The top of a desk lamp's bar, with four touch keys. Datum: middle of the bar, x along it, y to the rear, z up.

- It fills an opening 150 mm long with 3 mm corners, above z 3, in an aluminium bar of 27 × 18 mm with half-round sides and 1 mm skin. It must not bind when warm.
- Control board: top at z 4, y −7.8 to 9.8, resting on ledges under both long edges. It is 147 mm long, with a slot of 5.6 × 5 mm at each of the panel's screws, long way along x, and a tab 12 mm wide under the socket that reaches y 12.3. Spring pins push it up, and the panel has to hold it down.
- Foam electrodes, 8 mm across and 4 mm high, stand on the board at x ±40 and ±60, y 0. They need about 1 mm of squeeze. A finger should find the keys unseen.
- USB-C socket 8.94 × 3.2 mm, centred at x 0, z 5.6, mouth at y 13.5.
- A collar covers the middle, with a notch 22.7 mm wide at z 3 for whatever surrounds the socket.
- Two 2.2 × 8 mm tapping screws at x ±69, y −3.2 come from below, heads at z −0.5; the housing's web has its top at z 1.5 and 3 mm holes for them, which leave 0.4 mm all round.
- 60,000 a year.

ABS lets a finger's capacitance through, which a metal lid would not, and one straight-pull moulding can hold all the details. The wall is 1.5 mm.

The panel is 149.2 mm long. ABS outgrows aluminium by about 0.3 mm over 150 mm and 30 K, and there is 0.4 mm at each end. Skirts 1.1 mm thick reach inside the skin and set the panel sideways.

Each key has a dimple 10 mm wide and 0.3 mm deep. Beneath it a seat comes down to z 7, which squeezes the electrode from 4 to 3 mm. Four pairs of ribs end 0.1 mm above the board's edges and stop it rising.

Round the socket the bar's curve is built out into a boss, 22.4 mm wide at its foot and 18 mm at the top, which fits the collar's notch. Its doorway is open downwards, so the mould needs no slide there. Two 4.6 mm screw bosses stand on the web and give the screws 6 mm of thread.

The part in FreeCAD (millimetres):

```python
"""Key panel."""

import math

import FreeCAD as App
import Part
from FreeCAD import Vector

DRAFT = 1
PLAY = 0.2
BAR_D = 27
BAR_H = 18
WALL = 1
WEB_Z = 0.5  # underside of the web
LEDGE_Y = (-7, 9)  # the control board's ledges
PANEL_L, PANEL_R, SEAM_Z, SEAM = 150, 3, 3, 0.1
PANEL_PLAY = 0.4  # at each end and each screw, for its shrinkage and its growth when warm
PANEL_T, SKIRT_Y, SKIRT_H = 1.5, 11.7, 1.2
KEY_X, KEY_D, KEY_DIP = (-60, -40, 40, 60), 10, 0.3
KEY_SEAT = 0.5
ELECTRODE_D = 8
HOOD_W, HOOD_FOOT, HOOD_T = 18, 22.4, 1.1  # the boss round the socket
CLAMP_X = (-50, -14, 14, 50)  # ribs that hold the control board down
PANEL_SCREWS = [(-69, -3.2), (69, -3.2)]
BOARD_T = 1
SOCKET = (8.94, 3.2)
SOCKET_Z = SEAM_Z + BOARD_T + SOCKET[1] / 2
PILOT_D = 1.8
PILOT_L = 6.5
BOSS_D = 4.6
RIB_T = 1.1


def oval(grow=0):
    """A bar of the panel's length, with its outline grown all round."""
    x, y, r = -PANEL_L / 2, (BAR_D - BAR_H) / 2, BAR_H / 2 + grow
    a, b, c, d = Vector(x, -y, -r), Vector(x, y, -r), Vector(x, y, r), Vector(x, -y, r)
    outline = Part.Wire(
        [
            Part.LineSegment(a, b).toShape(),
            Part.Arc(b, Vector(x, y + r, 0), c).toShape(),
            Part.LineSegment(c, d).toShape(),
            Part.Arc(d, Vector(x, -y - r, 0), a).toShape(),
        ]
    )
    return Part.Face(outline).extrude(Vector(PANEL_L, 0, 0))


def block(x0, x1, y0, y1, z0, z1):
    """A block between its six sides."""
    return Part.makeBox(x1 - x0, y1 - y0, z1 - z0, Vector(x0, y0, z0))


def edges_along_y(shape):
    """The straight edges that run front to rear."""
    return [e for e in shape.Edges if abs(e.tangentAt(e.FirstParameter).y) > 0.999]


def hood(inset=0):
    """The boss round the socket, or the room inside it."""
    foot, top, rear = SEAM_Z + SEAM, BAR_H / 2 - inset, BAR_D / 2 - min(inset, HOOD_T)
    sections = []
    for width, depth, z in ((HOOD_FOOT, rear, foot), (HOOD_W, rear - 0.3, top)):
        x = width / 2 - inset
        corners = [Vector(-x, 0, z), Vector(x, 0, z), Vector(x, depth, z), Vector(-x, depth, z)]
        sections.append(Part.makePolygon(corners + corners[:1]))
    return Part.makeLoft(sections, True, True)


ceiling = BAR_H / 2 - PANEL_T
end = PANEL_L / 2 - PANEL_PLAY
opening = block(-end, end, -BAR_D, BAR_D, SEAM_Z + SEAM, SEAM_Z + BAR_H - SEAM)
opening = opening.makeFillet(PANEL_R - SEAM, edges_along_y(opening))
panel = oval().common(opening).fuse(hood()).removeSplitter()

# Skirts that set it in the opening, and the room between them
skirt_x = PANEL_L / 2 - 2 * PANEL_R
skirts = block(-skirt_x, skirt_x, -SKIRT_Y, SKIRT_Y, SEAM_Z - SKIRT_H, SEAM_Z + BOARD_T)
room = oval(-PANEL_T).common(
    block(-PANEL_L / 2, PANEL_L / 2, RIB_T - SKIRT_Y, SKIRT_Y - RIB_T, 0, BAR_H)
)
panel = panel.fuse(skirts).cut(room).removeSplitter()

# Room and doorway for the socket
gap_x = HOOD_FOOT / 2 - PANEL_T
gap = block(-gap_x, gap_x, 0, BAR_D / 2, SEAM, SEAM_Z + SEAM)
door_x, door_top = SOCKET[0] / 2 + PLAY, SOCKET_Z + SOCKET[1] / 2 + PLAY
door = block(-door_x, door_x, 0, BAR_D, 0, door_top)
door = door.makeFillet(1.5, [e for e in edges_along_y(door) if e.CenterOfMass.z > door_top / 2])
panel = panel.cut(hood(PANEL_T)).cut(gap).cut(door).removeSplitter()

# Ribs over the board's edges
slope = math.tan(math.radians(DRAFT / 2))
rib_top, rib_foot = BAR_H / 2, SEAM_Z + BOARD_T + SEAM
top_x = RIB_T / 2
foot_x = top_x - (rib_top - rib_foot) * slope
ribs = []
for x in CLAMP_X:
    for y0, y1 in ((-BAR_D, LEDGE_Y[0] + WALL / 2), (LEDGE_Y[1] - WALL / 2, BAR_D)):
        corners = [
            Vector(x - foot_x, y0, rib_foot),
            Vector(x + foot_x, y0, rib_foot),
            Vector(x + top_x, y0, rib_top),
            Vector(x - top_x, y0, rib_top),
        ]
        rib = Part.Face(Part.makePolygon(corners + corners[:1])).extrude(Vector(0, y1 - y0, 0))
        ribs.append(rib.common(oval(-PANEL_T / 2)))
panel = panel.multiFuse(ribs).removeSplitter()

# Keys: a dimple for the finger, and a seat for the electrode
for x in KEY_X:
    dimple = Part.makeCylinder(KEY_D / 2, KEY_DIP, Vector(x, 0, BAR_H / 2 - KEY_DIP))
    seat = Part.makeCylinder((ELECTRODE_D + 1) / 2, KEY_SEAT + PLAY, Vector(x, 0, ceiling - KEY_SEAT))
    panel = panel.cut(dimple).fuse(seat)

# Screw bosses
boss_l = PILOT_L + PLAY
for x, y in PANEL_SCREWS:
    foot = Vector(x, y, WEB_Z + WALL)
    boss = Part.makeCone(BOSS_D / 2, BOSS_D / 2 + boss_l * slope, boss_l, foot)
    pilot = Part.makeCone(PILOT_D / 2, PILOT_D / 2 - PILOT_L * slope, PILOT_L, foot)
    panel = panel.fuse(boss).cut(pilot)

result = panel.removeSplitter()
Part.show(result)
```
